Job: hang a small obstacle scanner under an arm on a vehicle's side, so that it sweeps an upright plane along that side. All sizes are from the side panel's face and the arm's flat underside, on the arm's centreline.

- Arm: two 4.5 mm holes, 26 and 56 mm out, open from above only. Screws come down through them and project 4 mm.
- Scanner: 50 mm square, 58 mm deep, 160 g. Its mounting face looks at the panel, with two M4 threads 36 mm apart in a level line and a central plug 10 mm in diameter and 8 mm long.
- Cable entry: a grommet in the panel, 32 mm down, 25 mm in diameter and 2 mm proud, with a 15 mm bore.
- The scanner may reach 70 mm out. It needs no view upwards.
- Indoors; light vibration from the floor.
- 300 pieces a year.

Two faces at right angles are needed, so one fold in 3 mm DC01 sheet is enough. The strip is 50 mm wide, like the scanner.

The level leg lies under the arm. No nut could be held once the scanner is in place, so its two holes are tapped M4 directly; 3 mm gives about four turns, ample for 160 g.

The upright leg stands 5 mm off the panel. The scanner's screw heads are 4 mm high and sit in that gap with 1 mm to spare. The scanner starts at 8 mm and ends 66 mm out. Its holes are 32 mm down, in line with the grommet, and a 14 mm hole between them passes the plug. At that height the scanner's top is 4 mm below the level leg, clear of the arm screws' tips, which project 1 mm. The scanner has to be screwed on before the bracket goes to the panel.

The part in OpenSCAD (millimetres):

```openscad
// Curtain bracket. Origin: the panel's face, level with the arm's underside, on the arm's centreline; x points out and z up.

$fn = 96;
eps = 0.01;

clear_m4 = 4.5;
arm_bracket = [26, 56];
arm_hole = 4;

// the scanner lies on its side, and sweeps an upright plane along the vehicle's side
t = 3;
r = 3;
w = 50;
x = 5;
reach = 66;
drop = 58;
axis = 32;

lead_hole = 14;
lidar_holes = [-18, 18];

function arc(centre, radius, from, to, steps = 24) =
    [for (i = [0 : steps])
        let (a = from + (to - from) * i / steps)
        centre + radius * [cos(a), sin(a)]];

// Sheet folded down at the panel, with r inside the bend.
module folded() {
    bend = [x + t + r, -t - r];
    rotate([90, 0, 0])
        linear_extrude(w, center = true)
            polygon(concat(
                [[reach, -t], [reach, 0]],
                arc(bend, r + t, 90, 180),
                [[x, -drop], [x + t, -drop]],
                arc(bend, r, 180, 90)
            ));
}

module panel_hole(y, d) {
    translate([x - eps, y, -axis])
        rotate([0, 90, 0])
            cylinder(d = d, h = t + 2 * eps);
}

difference() {
    folded();

    for (out = arm_bracket)
        translate([out, 0, -t - eps])
            cylinder(d = arm_hole, h = t + 2 * eps);

    for (y = lidar_holes)
        panel_hole(y, clear_m4);

    panel_hole(0, lead_hole);
}
```
